- Holds disinfectant over four ultrasonic heads in a moving robot; 1,200 a year.
- Datum: rim plane, centre; y to the rear.
- Heads, 68 x 26 high, stand loose at (±40, ±40) and lift out. Liquid surface: -107 to -97.
- Support at z -184.4, screws from below at (±104, ±55). Posts of 15.9 stand at (±120, ±128).
- Lid: M4 at (±50, ±109), (±104, ±109), (±129, ±70), (±129, 0).
- Front wall: 60 mm fan at z -34, screws 50 apart.
- Rear wall: hand opening 110 x 66 at z -54, studs at ±66, ±30 from its centre.
- Bosses of 20 mm on 12 mm holes: drain (x -85, z -155) and feed (x 38, z -107) at the rear, overflow (z -73) on the -x wall.
- M12 floats on the +x wall: (y 16, z -107), (y -16, z -97).
- Waves must not reach the overflow.

Polypropylene resists the disinfectant and welds to port bosses. The tub is moulded with 3 mm walls and 1° draft, 240 x 200 mm at the rim and 162 deep, with a 16 mm flange for the lid that clears the posts. All wall openings are cut afterwards, which saves side slides in the tool.

Four legs reach the support and take tapping screws without piercing the floor. Each head stands between four pins, 16 mm high, with 0.3 mm play, so it cannot wander but lifts straight out.

A rib across the middle, 70 mm high, breaks waves running toward the overflow. It ends 8 mm above the highest level, and gaps of 9 mm at its ends let the level equalise.

The drain boss reaches lower than the tub's underside, so a small sump, 8 mm deeper, gives it a flat wall. Its 8 mm bore then lies level with the floor. The fan's opening is closed below z -57 as a weir.

The part in CadQuery (millimetres):

```python
"""Basin. Its rim lies on z = 0. The ports in its walls are cut after moulding."""

import math
import cadquery as cq


def tan(degrees):
    return math.tan(math.radians(degrees))


def cos(degrees):
    return math.cos(math.radians(degrees))


def sin(degrees):
    return math.sin(math.radians(degrees))


def four(x, y):
    return [(x, -y), (-x, -y), (x, y), (-x, y)]


DECK_T = 3.04
THIN = 1.52
WALL = 3
MOULD_DRAFT = 1
CORE_DRAFT = 0.6
CLEAR = {3: 3.4, 4: 4.5, 5: 5.5, 6: 6.6, 8: 9}
SPRAYER_Z = 256
SPRAYER_TOP = SPRAYER_Z + DECK_T
DRIP_TOP = SPRAYER_TOP + THIN
BASIN, BASIN_R, BASIN_EDGE, BASIN_RIM_Z, BASIN_FLANGE = (240, 200, 162), 16, 6, 445, 16
BASIN_Z = BASIN_RIM_Z - BASIN[2]
BASIN_LEGS, LEG_D, LEG_PILOT = four(104, 55), 10, 3.3
SUMP, SUMP_DEPTH, SUMP_EDGE = (32, 30, 5), 8, 4
LID_SCREW_X, LID_SCREW_Y = BASIN[0] / 2 + 9, BASIN[1] / 2 + 9
LID_SCREWS = four(50, LID_SCREW_Y) + four(104, LID_SCREW_Y) + four(LID_SCREW_X, 70) + [(LID_SCREW_X, 0), (-LID_SCREW_X, 0)]
SLOSH_RIB = (2.6, 170, 70)
ATOMIZERS = four(40, 40)
ATOMIZER_D = 68
NEST_PIN, NEST_PIN_H, NEST_PLAY = (4, 3.4), 16, 0.3
HANDHOLE = (110, 66, 10)
HANDHOLE_Z = 391
HANDHOLE_STUDS = four(66, 30)
FLOATS, FLOAT_THREAD = [(16, 338), (-16, 348)], 12  # side by side, so that a lean moves both alike
FAN_Z, WEIR_Z, DRAIN_X, DRAIN_Z, FEED_Z, OVERFLOW_Z = 411, 388, -85, 290, 338, 372
PORT_PILOT = 12
HOSE_BEND = 28
OUTLET_X = 94
FAN_P = 50  # pitch of the four screw holes
FAN_BORE = 57  # air duct's inner diameter


def on_wall(x, y, z, azimuth, lean):
    """A place on a wall that faces azimuth and leans back by lean: z points out of it, y up it."""
    out = (cos(azimuth) * cos(lean), sin(azimuth) * cos(lean), sin(lean))
    return cq.Plane((x, y, z), (-sin(azimuth), cos(azimuth), 0), out)


def on_basin(along, azimuth, z):
    """On the outside of a flat wall of the basin."""
    out = BASIN[azimuth % 180 == 90] / 2 - (BASIN_RIM_Z - z) * tan(MOULD_DRAFT)
    x, y = (along, out * sin(azimuth)) if azimuth % 180 else (out * cos(azimuth), along)
    return on_wall(x, y, z - BASIN_RIM_Z, azimuth, -MOULD_DRAFT)


def grown(outline, by):
    return outline[0] + 2 * by, outline[1] + 2 * by, outline[2] + by


def rounded(width, height, radius):
    return cq.Sketch().rect(width, height).vertices().fillet(radius)


def cones(points, z, bottom_r, top_r, height):
    """Upright cones that stand on z."""
    cone = cq.Solid.makeCone(bottom_r, top_r, height)
    return cq.Workplane("XY", origin=(0, 0, z)).pushPoints(points).eachpoint(lambda place: cone.moved(place), True)


FAN, DRAIN, FEED, OVERFLOW = on_basin(0, 270, FAN_Z), on_basin(DRAIN_X, 90, DRAIN_Z), on_basin(OUTLET_X - 2 * HOSE_BEND, 90, FEED_Z), on_basin(0, 180, OVERFLOW_Z)
HANDHOLE_PLACE = on_basin(0, 90, HANDHOLE_Z)
FLOAT_PLACES = [on_basin(y, 0, z) for y, z in FLOATS]


def tub_body(outline, depth, edge, inset=0, above=0):
    """The drafted body of a moulded tub whose rim lies on z = 0. With inset it is the room inside, which reaches on above the rim."""
    return (
        cq.Workplane(cq.Plane((0, 0, above), (1, 0, 0), (0, 0, -1)))
        .placeSketch(rounded(*grown(outline, above * tan(MOULD_DRAFT) - inset)))
        .extrude(above + depth, taper=MOULD_DRAFT)
        .faces("<Z")
        .edges()
        .fillet(edge)
    )


BASIN_OUTLINE = (*BASIN[:2], BASIN_R)
BASIN_PORTS = [
    (FAN, four(FAN_P / 2, FAN_P / 2), CLEAR[5]),
    (HANDHOLE_PLACE, HANDHOLE_STUDS, CLEAR[4]),
    *((place, [(0, 0)], PORT_PILOT) for place in (DRAIN, FEED, OVERFLOW)),
    *((place, [(0, 0)], FLOAT_THREAD + 0.3) for place in FLOAT_PLACES),
]


def basin_body(inset=0, above=0):
    """The tub, with a sump at the drain, whose bore lies level with the floor."""
    rim = BASIN_EDGE - BASIN[2]
    sump = tub_body(SUMP, BASIN_EDGE + SUMP_DEPTH - inset, SUMP_EDGE - inset, inset, 1)
    return tub_body(BASIN_OUTLINE, BASIN[2] - inset, BASIN_EDGE - inset, inset, above).union(
        sump.translate((DRAIN_X, (BASIN[1] - SUMP[1]) / 2 + rim * tan(MOULD_DRAFT), rim))
    )


def basin_room():
    return basin_body(WALL, 1)


def air_inlet():
    """The fan's bore; its lower part is left standing as a weir against the wave on a ramp."""
    return (
        cq.Sketch()
        .circle(FAN_BORE / 2)
        .push([(0, WEIR_Z - FAN_Z - FAN_BORE / 2)])
        .rect(FAN_BORE, FAN_BORE, mode="s")
        .reset()
        .vertices("<Y")
        .fillet(8)
    )


ports = True

leg = BASIN_Z - DRIP_TOP
floor = WALL - BASIN[2]

flange = cq.Workplane("XY").placeSketch(rounded(*grown(BASIN_OUTLINE, BASIN_FLANGE))).extrude(-WALL)
flange = flange.cut(cq.Workplane("XY").pushPoints(LID_SCREWS).circle(CLEAR[4] / 2).extrude(-WALL))
basin = basin_body().union(flange).cut(basin_room())

basin = basin.union(cones(BASIN_LEGS, -BASIN[2] - leg, LEG_D / 2 - leg * tan(MOULD_DRAFT), LEG_D / 2, leg))
basin = basin.cut(cones(BASIN_LEGS, -BASIN[2] - leg, LEG_PILOT / 2 + 0.1, LEG_PILOT / 2 - 0.1, leg - 1))

# each atomizer stands between four pins, and lifts out
pin = ((ATOMIZER_D + NEST_PIN[0]) / 2 + NEST_PLAY) * cos(45)
pins = [(x + dx, y + dy) for x, y in ATOMIZERS for dx, dy in four(pin, pin)]
basin = basin.union(cones(pins, floor, NEST_PIN[0] / 2, NEST_PIN[1] / 2, NEST_PIN_H))

# a rib halves the wave that runs toward the overflow
basin = basin.union(
    cq.Workplane("XY", origin=(0, 0, floor)).rect(*SLOSH_RIB[:2]).extrude(SLOSH_RIB[2], taper=CORE_DRAFT)
)

if ports:
    basin = basin.cut(cq.Workplane(FAN).placeSketch(air_inlet()).extrude(WALL + 1, both=True))
    # above the liquid; a hand reaches discs and floats here, and takes the atomizers out
    basin = basin.cut(cq.Workplane(HANDHOLE_PLACE).placeSketch(rounded(*HANDHOLE)).extrude(WALL + 1, both=True))
    for place, points, d in BASIN_PORTS:
        basin = basin.cut(cq.Workplane(place).pushPoints(points).circle(d / 2).extrude(WALL + 1, both=True))

result = basin
```
